- Holds the outer ring of a motor's front bearing against its step, and covers the bearing.
- Datum: shaft axis, front face of the outer ring at z = 0, z toward the bearing.
- Bearing: outer ring 47 mm outside, 41 mm at the step behind it.
- Turning parts to clear: a 20 mm shaft right through, and a circlip that sweeps 27 mm and stands out to z = −1.2.
- Recess round the bearing: 65.5 mm bore, floor at z = 2.25, with three M3 threads on a 57 mm circle at 0° and ±120°.
- Nothing may pass z = −7, where the machine's face can lie.
- Axial load 207 N outward. The ring must be clamped in every motor without shims.
- No shaft seal is asked for here.
- 20,000 a year.

The clamp must close on the bearing and never on the recess. I give the rim a skirt that reaches 2 mm back over the outer ring, so it stays 0.25 mm clear of the floor. The skirt also makes the rim 4.5 mm thick under the screws, which pull outside the ring they clamp. Its bore is 47.4 mm, so it does not fight the bearing's own seat for centring.

Three M3 screws at 0.6 N m give about 1 kN each (0.6 / (0.2 × 0.003)), far above the 207 N.

The middle rises as a dome. Inside, its roof lies at z = −3.4, 2.2 mm clear of the circlip; outside it ends at z = −6.5, short of the limit. The shaft hole is 20.8 mm, a gap of 0.4 mm all round.

It is die cast in A380, then bored and faced where it meets the ring, tumbled and painted.

The model, in build123d:

```python
"""Bearing cap."""

import functools
import math
from build123d import *

STOCK = 0.5  # left on the castings' turned faces
LEAD_IN = 0.5
M3_HOLE = 3.4
FRONT_SHOULDER_D = 41
CAP_T = 2.5
CAP_D = 65.2
CAP_HOLE = 20.8
CAP_CIRCLE = 57
CAP_SKIRT, CAP_SKIRT_PLAY = 2, 0.4  # stiffens the rim under the screws, and reaches over the outer ring
DOME_FOOT_D = 51
DOME_TOP_D = 44
DOME_H = 4
DOME_DISH_D = 39
DOME_DISH = 0.6
FRONT_BEARING = (20, 47, 14, 28.6)  # 6204 2RS C3
LOW = (Align.CENTER, Align.CENTER, Align.MIN)


def polar(radius, degrees):
    return radius * math.cos(math.radians(degrees)), radius * math.sin(math.radians(degrees))


def around(radius, count, first=0):
    return [polar(radius, first + 360 * k / count) for k in range(count)]


CAP_SCREWS = around(CAP_CIRCLE / 2, 3)


def turned(*points):
    """A half section of (radius, z) points, to revolve about z."""
    with BuildSketch(Plane.XZ, mode=Mode.PRIVATE) as section:
        with BuildLine():
            Polyline(*points, close=True)
        make_face()
    return section.sketch


CAP_SEAT_R = (FRONT_BEARING[1] + CAP_SKIRT_PLAY) / 2
CAP_BORE = [(CAP_SEAT_R + LEAD_IN + STOCK, CAP_SKIRT + STOCK), (CAP_SEAT_R, CAP_SKIRT - LEAD_IN), (CAP_SEAT_R, 0), (FRONT_SHOULDER_D / 2 - 1, 0)]


@functools.cache
def bearing_cap_casting():
    top, back, room = -CAP_T - DOME_H, CAP_SKIRT + STOCK, FRONT_SHOULDER_D / 2
    with BuildPart() as casting:
        with BuildSketch(Plane.XZ) as section:
            with BuildLine():
                Polyline((CAP_D / 2, back), (CAP_D / 2 - 0.2, -CAP_T), (DOME_FOOT_D / 2, -CAP_T), (DOME_TOP_D / 2 + 1, top), (DOME_DISH_D / 2 + DOME_DISH, top), (DOME_DISH_D / 2, top + DOME_DISH),
                         (CAP_HOLE / 2 - STOCK, top + DOME_DISH), (CAP_HOLE / 2 - 0.3, top + DOME_DISH + CAP_T), (room - 0.5, top + DOME_DISH + CAP_T), (room, STOCK),
                         (CAP_SEAT_R - STOCK, STOCK), (CAP_SEAT_R - 0.25, back), close=True)
            make_face()
            fillet(section.vertices().group_by(Axis.Y)[0].sort_by(Axis.X)[-1], 3)
            fillet(section.vertices().sort_by_distance((DOME_FOOT_D / 2, -CAP_T, 0))[0], 0.6)
            fillet(section.vertices().sort_by_distance((room - 0.5, top + DOME_DISH + CAP_T, 0))[0], 1.5)
            fillet(section.vertices().sort_by_distance((CAP_SEAT_R - STOCK, STOCK, 0))[0], 0.8)
        revolve(axis=Axis.Z)
        with Locations(*[(x, y, -CAP_T) for x, y in CAP_SCREWS]):
            Cone(M3_HOLE / 2, M3_HOLE / 2 + 0.4, CAP_T + back, align=LOW, mode=Mode.SUBTRACT)
    return casting.part


with BuildPart() as cap:
    add(bearing_cap_casting())
    split(bisect_by=Plane.XY.offset(CAP_SKIRT), keep=Keep.BOTTOM)
    revolve(turned((0, CAP_BORE[0][1]), *CAP_BORE, (0, 0)), Axis.Z, mode=Mode.SUBTRACT)  # bored and faced to clamp the outer ring
    Hole(CAP_HOLE / 2)

result = cap.part
```
